- Drives one digit of a prosthetic hand by climbing round a fixed bronze sector, and holds the digit when the current stops.
- Datum: the point on its own axis opposite the knuckle pivot; positive toward the driving gear (mm).
- Sector: 44 right-hand teeth to the circle, module 0.5, pressure angle 20°, 4 thick, centres 14.04.
- Far bearing: bore 2, 2.5 long with its flange, whose face is at −2.5.
- Near side: a shim and thrust ball bearing of bore 3 fill 5.9 to 9.6, a bush of bore 3 follows to 11.2, and a circlip ends at 12.
- A bevel gear, bore 2.5 with a flat 0.75 from the axis, begins at 12.2.
- The worm goes in from the gear's side, through a bore of 7.4.
- Torque 0.11 N m, about 755 rpm; thrust up to 218 N toward the gear when gripping.
- Greased, unsealed. 50 a year.

Holding without current decides the thread. One start of module 0.5 on a pitch diameter of 6 mm has a lead angle of 4.8°, which locks while friction in the teeth stays above 0.08. The outside is 7 mm, which passes the 7.4 mm bore.

From the gear's end the diameters step up to the thread, so the bearings slide on one after another: a 2.5 mm seat with a flat, a journal of 2.96 mm, then a shoulder of 4.6 mm at 5.9 mm. This shoulder passes the 218 N of the grip to the thrust bearing. The thread's far face meets the other bearing's flange with 0.05 mm of play and takes the smaller thrust of opening.

The flat is the weakest place in torsion. Even the 2 mm circle that fits beside it sees only 70 MPa.

I choose 420 steel, because it can be hardened against wear. Journals and thread are turned in one chucking to keep them true, then hardened, ground and polished.

The model, in build123d:

```python
"""Knuckle worm."""

import math
from functools import cache
from build123d import *

RUN = 0.04
LEAD_IN = 0.3
FAR = 60  # past any face of a piece
MODULE = 0.5
PRESSURE_ANGLE = 20
WORM_PD = 6
LEAD_ANGLE = math.degrees(math.asin(MODULE / WORM_PD))  # 4.8 degrees: the worm locks itself
AXIAL_MODULE = MODULE / math.cos(math.radians(LEAD_ANGLE))
WORM_D, WORM_ROOT, WORM_PITCH = WORM_PD + 2 * MODULE, WORM_PD - 2.5 * MODULE, math.pi * AXIAL_MODULE
WORM_GROOVE = 0.33  # its width at the root
GEAR_SEAT_D, GEAR_SEAT_FLAT = 2.5, 0.75  # on the worm
WORM_ROOM_END = -3
WORM_SHOULDER = 5.9
JOURNAL_D = 3
END_BUSH_L = 2
END_JOURNAL_D = 2
WORM_THREAD, WORM_TAPER, WORM_NECK, WORM_FLAT = (-2.45, 4.2), 1.2, 4.6, (12.2, 14.6)


def outline(*corners):
    """A closed outline through (u, v) or (u, v, corner radius)."""
    points = [c[:2] for c in corners]
    turning = sum(a[0] * b[1] - a[1] * b[0] for a, b in zip(points, points[1:] + points[:1]))
    with BuildSketch() as flat:
        Polygon(*(points if turning > 0 else points[::-1]), align=None)
        for u, v, radius in (c for c in corners if len(c) == 3):
            fillet(flat.vertices().sort_by_distance((u, v, 0))[0], radius)
    return flat.sketch


def oblong(u0, u1, v0, v1, radius=0):
    """A rectangle by its edges."""
    with BuildSketch() as flat:
        with Locations(((u0 + u1) / 2, (v0 + v1) / 2)):
            RectangleRounded(abs(u1 - u0), abs(v1 - v0), radius) if radius else Rectangle(abs(u1 - u0), abs(v1 - v0))
    return flat.sketch


def along_z(sketch, z0, z1, mode=Mode.ADD, on=Location()):
    plane = Plane(on).offset(z0)
    extrude(plane * sketch, z1 - z0, dir=plane.z_dir, mode=mode)


def turned(*profile, mode=Mode.ADD, on=Location()):
    """Revolves (radius, z) about z."""
    revolve(on * (Plane.XZ * outline(*profile)), Axis(on.position, Plane(on).z_dir), mode=mode)


def solid_of(outside):
    """Revolves an outside line that runs from one end face to the other."""
    turned((0, outside[0][1]), *outside, (0, outside[-1][1]))


CUT = Mode.SUBTRACT


def cut_worm(z0, z1):
    """Cuts the right-hand groove from a shaft along z; it passes z = 0 on the -y side."""
    depth = (WORM_D - WORM_ROOT) / 2 + 0.15
    mouth = WORM_GROOVE / 2 + depth * math.tan(math.radians(PRESSURE_ANGLE))
    groove = Plane.XZ * outline((WORM_ROOT / 2, -WORM_GROOVE / 2), (WORM_ROOT / 2 + depth, -mouth), (WORM_ROOT / 2 + depth, mouth), (WORM_ROOT / 2, WORM_GROOVE / 2))
    one_turn = Solid.sweep(groove.face(), Edge.make_helix(WORM_PITCH, WORM_PITCH, WORM_PD / 2), is_frenet=True)
    for k in range(math.floor(z0 / WORM_PITCH - 0.7), math.ceil(z1 / WORM_PITCH + 0.2)):
        add(Pos(0, 0, (k + 0.25) * WORM_PITCH) * one_turn, mode=CUT)


def knuckle_worm_outside():
    """From the end that carries the bevel gear: its seat, the main journal, the thrust shoulder, the thread and the end journal."""
    (z0, z1), neck, end, main = WORM_THREAD, WORM_NECK / 2, (END_JOURNAL_D - RUN) / 2, (JOURNAL_D - RUN) / 2
    start, shoulder, (seat, tip) = WORM_ROOM_END - END_BUSH_L + 0.1, WORM_SHOULDER, WORM_FLAT
    return [(GEAR_SEAT_D / 2 - 0.2, tip), (GEAR_SEAT_D / 2, tip - 0.2), (GEAR_SEAT_D / 2, seat), (main, seat), (main, shoulder), (neck, shoulder), (neck, z1),
            (WORM_D / 2, z1 - WORM_TAPER), (WORM_D / 2, z0), (end, z0), (end, start + LEAD_IN), (end - LEAD_IN, start)]


@cache
def make_knuckle_worm():
    """Along z, from the brief's datum toward the bevel gear, which sits on the flat."""
    with BuildPart() as worm:
        solid_of(knuckle_worm_outside())
        cut_worm(*WORM_THREAD)
        along_z(oblong(GEAR_SEAT_FLAT, FAR, -FAR, FAR), WORM_FLAT[0], FAR, CUT)
    return worm.part


result = make_knuckle_worm()
```
